We need the main housing of a pluggable fibre module, 500,000 a year. Measure from the front face, centreline and underside.

Behind y = 7.5 mm it slides into a 14.0 x 8.95 cage; with a 0.2 cover on its flanks and underside it may be 13.55 x 8.55. Its rear is at y = 55, open below for the last 10.4 for a host connector.

Two LC plugs enter 4.69 square ports at x = ±3.125, floor at z = 1.5; their ears, 4.3 wide, catch at y = 3.1. Two optics with 3.0 necks seat at y = 13, z = 3.845. A board 1.0 thick and 11.4 wide lies with its top at z = 3.25 and takes 40 N lengthwise. A separate port floor (the nose base), 0.65 thick at its centre, fixes on from below at y = 3.6. It carries a latch rocker (the actuator), which pivots at y = 4.6, z = -0.6; the rocker's rib, 1.2 wide, swings 13.3° up between the ports, where the housing must stop it. A 1.8 handle bar (the grip) on a springy wire frame rests shut at y = 1.6, z = 10.05, and must click there.

It shields, conducts 1 W to the cage, and leaves over 1 mm under the cage's roof for earthing springs. These belong to a thin steel shell, which hooks under the port floor and puts a tongue 8.8 wide through the housing's roof at y = 31.

The housing must shield, conduct heat and hold fine port details, so I cast it in zinc by the hot-chamber process and plate it with nickel. It is open underneath, so one core forms the room, and a slide reaches the ways under the LC catches.

The room is 11.9 wide at the bottom between flanks 13.1 apart, which leaves 0.6 walls; the roof is 0.7 at the front and 0.9 behind. The top is sunk to z = 7.75 between the nose and y = 32, to give earthing springs room under the cage's roof.

Four bosses end at z = 3.25 and seat the board. Two 1.2 round keys at y = 39.6 stop it lengthwise: 40 N on 2 x 0.45 x 1.0 mm is 44 MPa. Notches outside the bosses take the cover's snaps, where the wall is backed by metal.

A stud, staked to a 2.0 head, holds the port floor. It is cast as a plain pin, 1.2 round and 1.1 long: cast with its head, it would lock the core in and the port floor's 1.4 hole would not pass over it. When it is staked, its 1.24 mm³ fill the hole and its countersink. The handle lies in a groove behind a nub 1.4 wide, which gives the click.

CAD program (FreeCAD, mm):

```python
"""Body. Die-cast housing, open underneath."""

import FreeCAD as App
import Part
from FreeCAD import Vector
from math import cos, radians, sin, tan

LENGTH, WIDTH, HEIGHT = 55, 13.5, 8.5
OPEN_Y = LENGTH - 10.4
CONNECTOR_W, CONNECTOR_H = 12.1, 5.7
CARD_T = 1
CARD_Z = 2.25
PORT, PORT_PITCH, FLOOR_Z = 4.69, 6.25, 1.5
LEVER_W, CATCH_GAP, CATCH_FRONT, CATCH_Y, CATCH_Z, CATCH_LIP_Z = 3.5, 2.75, 1.5, 3.1, 7.9, 8.6
AXIS_Z, PORT_X = FLOOR_Z + PORT / 2, (-PORT_PITCH / 2, PORT_PITCH / 2)
SHEET, BEND_R, PLAY, FIT = 0.2, 0.3, 0.1, 0.05
FLANK = WIDTH / 2 - SHEET
DRAFT, CORE_DRAFT, PORT_DRAFT, EDGE_R, ROOT_R, WALL = 1, 1.5, 0.5, 0.3, 0.4, 0.7
BAND_Y, LEDGE_Z, NOSE_W, NOSE_Y, NOSE_Z, BAR_Y, BAR_Z = 1.2, 6.9, 12.3, 6.3, 9.3, 5.5, 8.4
DECK_Y, DECK_Z, RAIL_Y, RAIL_X, STEP_Y = 7, 7.75, 13.6, 5.6, 32
RECESS_W, RECESS_Z, HEEL_L, HEEL_Z = 10.4, 8.35, 2, 4
ROOM_W, ROOF_Z, LIP_T, SLOT_END, WINDOW_Y = 11.9, 7.45, 0.9, 10, 30.6
SNAP_Y, NOTCH_L, NOTCH_X = (23.8, 39.6), 2.7, 6
BOSS_X, BOSS_L, KEY_X, KEY_D = 5.2, 4, 5.85, 1.2
DIVIDER_Z, TOE_W, TOE_L, TOE_Z, TENON_END, TENON_Z = 2.6, 0.6, 0.65, 1.35, 5, 2.5
STUD_Y, STUD_CAST, STUD_L = 3.6, 1.2, 1.1
SEAT_Y, SEAT_L, NECK_D, RIM_Z = 13, 1.2, 3, SHEET + FIT
BAIL_Y = -0.75
BAIL_Z = -0.55
KNEE_H = 7.8
LEAN = 40
ARM_L = 3.65
GRIP_D = 1.8
GRIP_Y, GRIP_Z = BAIL_Y + ARM_L * sin(radians(LEAN)), BAIL_Z + KNEE_H + ARM_L * cos(radians(LEAN))
NUB_W, NUB_R, NUB_LIFT = 1.4, 0.3, 0.2  # the wire frame springs by NUB_LIFT as the grip snaps over the nub
NUB_Z = GRIP_Z - GRIP_D / 2 + NUB_LIFT - NUB_R
NUB_Y = GRIP_Y - ((GRIP_D / 2 + NUB_R) ** 2 - (GRIP_Z - NUB_Z) ** 2) ** 0.5
PIVOT_Y = 4.6
PIVOT_Z = -0.6
ROCK = 13.3
RIB_Y = 5.4
RIB_TOP_Y = 7.25
RIB_Z = 3
RAMP_Y = 10.7
SHELL_R = 0.6
WING_END = 13.4
TONGUE_W = 8.8
LANCE_ROOT = 6.2
LANCE_L = 1
LANCE_ANGLE = 20
SNAP_Z = LANCE_ROOT - (BEND_R + SHEET) * sin(radians(LANCE_ANGLE + DRAFT)) - LANCE_L * cos(radians(LANCE_ANGLE + DRAFT))


def pad(x, y, z, draft=0, both=False, r=0):
    """A block over the spans x (or a width) and y at z[0] that tapers toward z[1]. r rounds its narrow end; both adds its mirror image."""
    x = x if isinstance(x, tuple) else (-x / 2, x / 2)
    height = abs(z[1] - z[0])
    inset = height * tan(radians(draft))
    a, b = (x[1] - x[0]) / 2, (y[1] - y[0]) / 2
    block = Part.makeWedge(-a, 0, -b, inset - b, inset - a, a, height, b, b - inset, a - inset)
    block = block.rotated(Vector(0, 0, 0), Vector(1, 0, 0), 90 if z[1] > z[0] else -90)
    block = block.translated(Vector(sum(x) / 2, sum(y) / 2, z[0]))
    if r:
        narrow = z[1] if draft >= 0 else z[0]
        block = block.makeFillet(r, [e for e in block.Edges if abs(e.CenterOfMass.z - narrow) < 0.001])
    return block.fuse(block.translated(Vector(-sum(x), 0, 0))) if both else block


def profile(points, width):
    """A side view of (y, z) corners, extruded to a width about x = 0."""
    corners = [Vector(-width / 2, y, z) for y, z in points]
    return Part.Face(Part.makePolygon(corners + corners[:1])).extrude(Vector(width, 0, 0))


def stud():
    """The body's stud as cast: a plain pin, which fills a countersunk hole in the nose base once it is staked"""
    return Part.makeCylinder(STUD_CAST / 2, STUD_L, Vector(0, STUD_Y, FLOOR_Z - STUD_L))


def rocked(y, z, angle=ROCK):
    """Where a point of the actuator comes to when it is rocked right in."""
    c, s = cos(radians(angle)), sin(radians(angle))
    return PIVOT_Y + (y - PIVOT_Y) * c - (z - PIVOT_Z) * s, PIVOT_Z + (y - PIVOT_Y) * s + (z - PIVOT_Z) * c


body = (
    pad(2 * FLANK, (0, OPEN_Y + 1), (RIM_Z, DECK_Z), DRAFT, r=SHELL_R)
    .fuse(pad(2 * FLANK, (RAIL_Y, OPEN_Y + 1), (RIM_Z, HEIGHT), DRAFT, r=EDGE_R))
    .removeSplitter()
)
rim = [e for e in body.Edges if e.BoundBox.ZMax < RIM_Z + 0.01 and e.BoundBox.YLength > 1]
body = (
    body.makeChamfer(SHEET, rim)
    .fuse(pad(WIDTH, (OPEN_Y, LENGTH), (0, HEIGHT), DRAFT, r=EDGE_R))
    .cut(profile([(LENGTH - HEEL_L, 0), (LENGTH, HEEL_Z), (LENGTH + 1, HEEL_Z), (LENGTH + 1, 0)], 2 * WIDTH))
)

# Ledge and deck for the spring shell, recess for the label
body = (
    body.cut(pad(WIDTH, (-1, DECK_Y), (LEDGE_Z, NOSE_Z)))
    .cut(pad(2 * RAIL_X, (NOSE_Y, STEP_Y), (DECK_Z, NOSE_Z), -5, r=EDGE_R))
    .cut(pad(RECESS_W, (STEP_Y - 1, LENGTH + 1), (RECESS_Z, NOSE_Z), -5))
)

# Nose
body = (
    body.fuse(pad(WIDTH, (0, BAND_Y), (RIM_Z, LEDGE_Z), DRAFT))
    .fuse(pad(NOSE_W, (EDGE_R, NOSE_Y), (LEDGE_Z, NOSE_Z), DRAFT, r=EDGE_R))
    .cut(profile([(EDGE_R, LEDGE_Z), (CATCH_FRONT, CATCH_LIP_Z), (CATCH_FRONT, NOSE_Z), (0, NOSE_Z), (0, LEDGE_Z)], WIDTH))
)

# Seat for the nose base and room for the shell's hooks, with two mortises
body = (
    body.cut(pad(2 * WIDTH, (-1, WING_END + PLAY), (0, FLOOR_Z)))
    .cut(pad((PORT_X[1], WIDTH), (TOE_L, TENON_END), (FLOOR_Z, TENON_Z), CORE_DRAFT, both=True))
)

# The divider's toe
body = (
    body.cut(pad(PORT_PITCH, (-1, TOE_L), (0, DIVIDER_Z)))
    .fuse(pad(TOE_W, (FIT, TOE_L), (DIVIDER_Z, TOE_Z)))
)

# Under the divider: room for the actuator's rib, and its buffer
crest = rocked(RAMP_Y, RIB_Z)
body = body.cut(
    profile(
        [(RIB_Y, 0), (RIB_Y, FLOOR_Z), rocked(RIB_TOP_Y - WALL, RIB_Z), crest, (SEAT_Y, crest[1]), (SEAT_Y, 0)],
        PORT_PITCH,
    )
)

# LC ports, lever slots and catches
port, lever = ((PORT_X[1] - w / 2, PORT_X[1] + w / 2) for w in (PORT, LEVER_W))
body = (
    body.cut(pad(port, (-1, SEAT_Y), (FLOOR_Z + PORT, FLOOR_Z), -PORT_DRAFT, both=True))
    .cut(pad(lever, (-1, SEAT_Y), (FLOOR_Z + PORT, DECK_Z - WALL), CORE_DRAFT, both=True))
    .cut(pad(lever, (-1, SLOT_END), (FLOOR_Z + PORT, BAR_Z), CORE_DRAFT, both=True))
    .cut(pad(port, (-1, BAR_Y), (LEDGE_Z, NOSE_Z), -DRAFT, both=True))
)
catch_w = (PORT - CATCH_GAP) / 2 + 0.2
catch = profile([(CATCH_FRONT, CATCH_LIP_Z), (CATCH_Y, CATCH_Z), (CATCH_Y, NOSE_Z), (CATCH_FRONT, NOSE_Z)], catch_w)
for x in PORT_X:
    for side in (-1, 1):
        body = body.fuse(catch.translated(Vector(x + side * (CATCH_GAP + catch_w) / 2, 0, 0)))

# The shut grip lies in a groove, behind a nub on the divider
nub = profile(
    [(NUB_Y - NUB_R, NUB_Z - NUB_R), (NUB_Y - NUB_R, NUB_Z + NUB_R), (GRIP_Y, NUB_Z + NUB_R), (GRIP_Y, NUB_Z - 2 * NUB_R)],
    NUB_W,
)
nub_front = [e for e in nub.Edges if e.BoundBox.YMax < NUB_Y - NUB_R + 0.01 and e.BoundBox.XLength > 1]
nub = nub.makeFillet(NUB_R - 0.01, nub_front)
grip = Part.makeCylinder((GRIP_D + 0.02) / 2, WIDTH, Vector(-WIDTH / 2, GRIP_Y, GRIP_Z), Vector(1, 0, 0))
body = body.fuse(nub).cut(grip)

# Room for optics, board and host connector
necks = [
    Part.makeCylinder((NECK_D + FIT) / 2, 4 * SEAT_L, Vector(x, SEAT_Y + 2 * SEAT_L, AXIS_Z), Vector(0, -1, 0))
    for x in PORT_X
]
window = profile(
    [(WINDOW_Y, DECK_Z - WALL), (WINDOW_Y, HEIGHT), (STEP_Y, HEIGHT), (STEP_Y, ROOF_Z), (STEP_Y + 1, ROOF_Z), (STEP_Y + 1, DECK_Z - WALL)],
    TONGUE_W + 2 * SHEET,
)
body = (
    body.cut(pad(ROOM_W, (SEAT_Y - AXIS_Z * tan(radians(CORE_DRAFT)), STEP_Y), (0, AXIS_Z), CORE_DRAFT))
    .cut(pad(ROOM_W, (SEAT_Y + SEAT_L - PLAY, STEP_Y + 1), (0, DECK_Z - WALL), CORE_DRAFT, r=ROOT_R))
    .cut(pad(ROOM_W, (STEP_Y - SHEET, LENGTH - LIP_T), (0, ROOF_Z), CORE_DRAFT, r=ROOT_R))
    .cut(pad(CONNECTOR_W, (OPEN_Y, LENGTH + 1), (0, CONNECTOR_H), CORE_DRAFT, r=ROOT_R))
    .cut(necks)
    .cut(window)
)

# Notches for the cover's snaps; behind them bosses that seat and key the board
for y in SNAP_Y:
    body = (
        body.fuse(pad((BOSS_X, FLANK - 0.3), (y - BOSS_L / 2, y + BOSS_L / 2), (ROOF_Z, CARD_Z + CARD_T), CORE_DRAFT, both=True))
        .cut(pad((NOTCH_X, WIDTH), (y - NOTCH_L / 2, y + NOTCH_L / 2), (SNAP_Z, NOSE_Z), -DRAFT, both=True))
    )
body = body.cut(pad(WIDTH, (SNAP_Y[0] - NOTCH_L / 2, SNAP_Y[0] + NOTCH_L / 2), (DECK_Z, NOSE_Z), -10))
keys = [Part.makeCylinder(KEY_D / 2, CARD_T, Vector(x, SNAP_Y[1], CARD_Z)) for x in (-KEY_X, KEY_X)]
body = body.fuse(keys).fuse(stud())

result = body.removeSplitter()
Part.show(result)
```
